A quadcopter of 1.4 kg needs four feet, one under each arm. The datum is the flat underside of the arm, black anodised aluminium about 13 mm wide where the foot goes, 68 mm inboard of the motor axis. Nothing else is near it on that stretch.

Screw heads elsewhere on the frame hang 1.65 mm below the datum, and they should stay at least 6 mm off flat ground. The whole frame has to fit a tray 60 mm high, and everything above the datum takes 41 mm. Landings are on grass and gravel, sometimes hard, and the feet should soften them. Mass matters. That makes 12,000 a year.

Dense foam softens a landing and weighs next to nothing. A foot 10 mm high leaves 8.35 mm under the screw heads, so it may sink by 2.3 mm before the 6 mm is lost. The frame then stands 51 mm high in its 60 mm tray.

At rest each foot carries 1.4 x 9.81 / 4 = 3.4 N on about 190 mm², or 0.02 MPa. How far the foam sinks under that, and in a hard landing, is to be tested.

In plan it is 22 mm long along the arm and 10 mm wide, which leaves over 1 mm of arm on each side for hand placing. The middle is waisted to 7 mm. All sides are straight, so a steel-rule die cuts it from thick sheet with the adhesive already on, and corners of 1.2 mm radius suit a bent rule.

The part in build123d (millimetres):

```python
"""Foot. A self-adhesive dog bone of dense foam. Y runs along the arm.

It stands on the ground at z = 0; its top, at z = 10, sticks to the arm's underside.
"""

from build123d import *

FOOT_H = 10
FOOT_L, FOOT_W = 22, 10
FOOT_WAIST, FOOT_WAIST_L, FOOT_END_L = 7, 9, 5.3
FOOT_R = 1.2


def symmetric(corners):
    """All corners (x, y, radius) of an outline, from those on one side of the centre line."""
    return [*corners, *[(-x, y, r) for x, y, r in reversed(corners)]]


def round_corners(sketch, corners):
    """Rounds the sketch's corner at each (x, y) by its radius."""
    for x, y, radius in corners:
        if radius:
            fillet(sketch.vertices().sort_by_distance((x, y, 0))[0], radius)


def rounded_outline(corners):
    with BuildSketch() as outline:
        with BuildLine():
            Polyline([(x, y) for x, y, _ in corners], close=True)
        make_face()
        round_corners(outline, corners)
    return outline.sketch


end = [(FOOT_WAIST / 2, FOOT_WAIST_L / 2, FOOT_R), (FOOT_W / 2, FOOT_L / 2 - FOOT_END_L, FOOT_R), (FOOT_W / 2, FOOT_L / 2, FOOT_R)]
side = [(x, -y, r) for x, y, r in reversed(end)] + end
with BuildPart() as foot:
    extrude(rounded_outline(symmetric(side)), amount=FOOT_H, dir=(0, 0, 1))

result = foot.part
```
